The pelvis of a standing dinosaur figure is a box tube lying across it, 80 mm wide and 40 mm high, with a 3 mm wall and 4.5 mm outer corner radii. A leg is welded under the tube 40 mm from each open end, and twists it with up to 1,100 N m if one leg takes the whole nose-heavy load. Each end needs a closure that stops the thin section from leaning out of square. The steel tube has no other opening, and the figure stands outdoors. There are two ends to a figure, so 80 pieces a year.

A box section under twist tries to lean into a parallelogram, most easily at an open end. A flat plate across the end is very stiff against that, so 3 mm of S355 will do, the same as the tube's wall.

I make it 77 × 37 mm, not the full 80 × 40. Its edge then lies on the middle of the wall and leaves a 1.5 mm step all round. That step gives the weld a corner to fill, where a flush plate would offer only an edge to melt away. The 3 mm corner radius keeps the same step round the tube's 4.5 mm corners.

The weld would seal the tube, and hot air would blow through the last of the bead. A 6 mm hole lets it out. It sits 12 mm below the middle, so that it also drains most of any water.

Laser cutting gives outline and hole in one pass, without tooling.

CAD program (build123d, mm):

```python
"""Pelvis end plate."""

import math
from collections import namedtuple
from itertools import pairwise
from build123d import *

def polar(r, angle):
    return Vector(r * math.cos(math.radians(angle)), r * math.sin(math.radians(angle)))


Plate = namedtuple("Plate", "t outline holes taps reamed windows", defaults=((), (), (), ()))  # corners x, y[, radius]; holes x, y, diameter
Lever = namedtuple("Lever", "hub length tip")  # an outline round two circles
PELVIS_BOX = (80, 40, 3)


def rectangle(x0, x1, y0, y1, r=0):
    return [(x0, y0, r), (x1, y0, r), (x1, y1, r), (x0, y1, r)]


END_HALF_WIDE, END_HALF_HIGH = ((side - PELVIS_BOX[2]) / 2 for side in PELVIS_BOX[:2])
PELVIS_END_PLATE = Plate(3, rectangle(-END_HALF_WIDE, END_HALF_WIDE, -END_HALF_HIGH, END_HALF_HIGH, 3), [(0, -12, 6)])


def corners(points, radii):
    """For each bend of a path: where it starts, its middle, where it ends, its angle and its radius."""
    points, out = [Vector(p) for p in points], []
    for k, (a, b, c) in enumerate(zip(points, points[1:], points[2:])):
        u, v, r = (b - a).normalized(), (c - b).normalized(), radii[k] if isinstance(radii, list) else radii
        half = math.radians(u.get_angle(v)) / 2
        out.append((b - u * r * math.tan(half), b + (v - u).normalized() * r * (1 / math.cos(half) - 1), b + v * r * math.tan(half), u.get_angle(v), r))
    return out


def flat(outline):
    """A face inside an outline whose corners may have a radius."""
    if isinstance(outline, Lever):
        angle = math.degrees(math.acos((outline.hub - outline.tip) / outline.length))
        a, b = polar(outline.hub, angle), Vector(outline.length, 0) + polar(outline.tip, angle)
        face = Face(Wire([Edge.make_line(b, a), Edge.make_three_point_arc(a, (-outline.hub, 0), (a.X, -a.Y)), Edge.make_line((a.X, -a.Y), (b.X, -b.Y)),
                          Edge.make_three_point_arc((b.X, -b.Y), (outline.length + outline.tip, 0), b)]))
    else:
        points = [p[:2] for p in outline]
        bends = corners([points[-1], *points, points[0]], [p[2] if len(p) > 2 else 0 for p in outline])
        face = Face(Wire([edge for a, b in pairwise([*bends, bends[0]])
                          for edge in ([Edge.make_three_point_arc(*a[:3])] if a[4] else []) + [Edge.make_line(a[2], b[0])]]))
    return face if face.normal_at().Z > 0 else -face


spec = PELVIS_END_PLATE

with BuildPart() as piece:
    with BuildSketch() as blank:
        add(flat(spec.outline))
        for window in spec.windows:
            add(flat(window), mode=Mode.SUBTRACT)
        for x, y, d in (*spec.holes, *spec.taps, *spec.reamed):
            with Locations((x, y)):
                Circle(d / 2, mode=Mode.SUBTRACT)
    extrude(blank.sketch, amount=spec.t)

result = piece.part
```
